This is the floor of a film carriage that climbs a mast, and it carries a 20 kg reel up to 300 mm across; 400 a year are needed. From the middle of the carriage's mounting face, x rearward and y to the right, a 5 mm back wall is welded on at x = 0 from y = -108 to 40 and a 4 mm leg at x = 319 to 323 from y = -125 to 5; the reel's post is held by an M12 bolt at (102, -262), two idler shafts by M8 screws at (120, -62) and (140, -13), and a bearing housing enters from below at (198, -62) with an 84 mm spigot and three M5 screws on a 100 mm circle, the first toward +x. A cable bush needs 22 mm at (27, 8), and a safety strip 12 mm wide, bought made up as a frame, is glued under the whole rim.

Everything stands on or hangs from one level, so the base is a flat 6 mm S235 plate, laser-cut, with M5 threads for the housing and clearance holes for the rest.

Its outline follows the load. A tongue reaches out to the reel's post, with its two outer corners rounded by 40 mm, which the glued strip can follow. The rim's four other outer corners, rounded by 5 to 10 mm, are too tight for a 12 mm strip to bend round, so its frame is joined there. Round the rear leg the plate stands 6 to 10 mm proud and leaves a ledge for the weld; at the mounting face it is flush with the back wall.

The reel's 196 N act 129 mm outside the tongue's root, where the plate is 178 mm wide: 25 N m on 178 x 6² / 6 = 1,070 mm³ give 24 MPa. That leaves room for a reel dropped on roughly. The housing's hole is 84.3 mm, so its spigot, and not the screws, sets the roller's place.

The model, in build123d:

```python
"""Carriage base."""

import math
from functools import cache
from build123d import *

CLEAR = {3: 3.4, 4: 4.5, 5: 5.5, 6: 6.6, 8: 9, 10: 11, 12: 13.5}  # ISO 273 medium holes
CUT_PLAY = 0.3  # a cut hole round a turned spigot
BUSH_HOLE = 22
BASE_T = 6
HOOP_L, HOOP_Y, BACK_Y = 323, (-125, 5), (-108, 40)
SPINDLE_AT, ROLLER_AT = (102, -262), (198, -62)
IDLERS_AT = [(120, -62), (140, -13)]  # they lay the film 242 degrees round the brake roller
LOWER_SPIGOT = 84
LOWER_PCD = 100
EDGE_BUSH = (27, 8)
UP = (Align.CENTER, Align.CENTER, Align.MIN)
CUT = Mode.SUBTRACT


def polar(radius, angle):
    return radius * math.cos(math.radians(angle)), radius * math.sin(math.radians(angle))


def circle_of(diameter, count, first=0):
    return [polar(diameter / 2, first + k * 360 / count) for k in range(count)]


def outline(*corners):
    """A sketch through corners (x, y), or (x, y, radius) where rounded."""
    with BuildSketch(mode=Mode.PRIVATE) as sketch:
        Polygon(*[corner[:2] for corner in corners], align=None)
        for x, y, radius in (corner for corner in corners if len(corner) == 3):
            fillet(sketch.vertices().sort_by_distance((x, y, 0))[0], radius)
    return sketch.sketch


def rounds(d, span, spots=((0, 0),), plane=Plane.XY, mode=Mode.ADD):
    """Cylinders on spots of a plane, between two heights above it."""
    with Locations(*[plane.location * Pos(u, v, min(span)) for u, v in spots]):
        Cylinder(d / 2, abs(span[1] - span[0]), align=UP, mode=mode)


def holes(d, span, spots=((0, 0),), plane=Plane.XY):
    rounds(d, span, spots, plane, CUT)


def spot(place, x=0, y=0, z=0):
    return [round(value, 3) for value in (place * Pos(x, y, z)).position]


def base_plan():
    (x, y), rear = SPINDLE_AT, HOOP_L + 6
    return outline((0, y + 26, 10), (x + 14, y - 58, 40), (x + 66, y - 6, 40), (x + 76, HOOP_Y[0] - 8, 30), (rear, HOOP_Y[0] - 8, 6), (rear, HOOP_Y[1] + 10, 10), (0, BACK_Y[1] + 8, 5))


@cache
def make_carriage_base():
    through = (0, BASE_T)
    with BuildPart() as part:
        extrude(base_plan(), BASE_T)
        holes(BUSH_HOLE, through, [EDGE_BUSH])
        holes(LOWER_SPIGOT + CUT_PLAY, through, [ROLLER_AT])
        holes(5, through, [spot(Pos(*ROLLER_AT), *at)[:2] for at in circle_of(LOWER_PCD, 3)])
        holes(CLEAR[8], through, IDLERS_AT)
        holes(CLEAR[12], through, [SPINDLE_AT])
    return part.part


result = make_carriage_base()
```
